This is the vertical axle on which the front caster of a robot vacuum cleaner swivels.

Datum is the joint between fork and chassis, 30 mm above the floor. Below it the plastic fork has a bore of 3.92 mm, 8 mm long, in which the stem must stay fixed. Under that bore there are 4 mm of free height before the roller. Above the datum the chassis has a plain plastic bore of 4.2 mm, 14 mm long, in which the stem turns dry. Over the chassis bore, leads leave 3 mm of free height; a tool can reach in from the side.

A sideways scrape puts 17 N on the roller at floor level. When the robot is picked up, fork and roller hang on this piece and must not drop out, yet must swivel freely. Indoors, with damp from mopping. Plan for 100,000 a year.

The bending load settles the material. 17 N at 30 mm gives 510 N mm at the joint; a 4 mm round has a section modulus of 6.3 mm³, so 81 MPa. That is easy for steel and too much for a plastic pin of this size.

The shape is a rivet: a 4 mm shank, 24.5 mm long, under a head 7 mm in diameter and 1.5 mm high. At this volume head and shank are formed from wire in one blow. The clip's groove cannot be headed; it is turned afterwards, with few chips, and the piece is then zinc plated against damp.

The shank presses into the fork's bore with 0.08 mm of interference. The head lies under the fork and carries it when the robot is lifted, even if the press fit creeps.

At the top, a groove of 3.2 mm diameter and 0.65 mm width takes a standard E-clip, pushed on from the side. The groove starts 0.2 mm above the chassis bore, so the clip does not clamp. The end stands 2.5 mm above the bore and has a small taper for entry.

CAD program (OpenSCAD, mm):

```openscad
// Caster stem, upright, with its head at the bottom. z = 0 is the head's upper face, on which the fork rests, 8 mm below the joint between fork and chassis.

$fn = 96;

CASTER_BORE_L = 14;

// for the E-clip DIN 6799
STEM_GROOVE = [CASTER_BORE_L + 8.2, CASTER_BORE_L + 8.85];
STEM_GROOVE_D = 3.2;
STEM_L = CASTER_BORE_L + 10.5;
STEM_PROFILE = [
    [0, -1.5], [3.3, -1.5], [3.5, -1.3], [3.5, 0],
    [2, 0], [2, STEM_L - 0.4], [1.7, STEM_L], [0, STEM_L]
];

module stem() {
    rotate_extrude()
        difference() {
            polygon(STEM_PROFILE);
            translate([STEM_GROOVE_D / 2, STEM_GROOVE[0]])
                square([(6 - STEM_GROOVE_D) / 2, STEM_GROOVE[1] - STEM_GROOVE[0]]);
        }
}

stem();
```
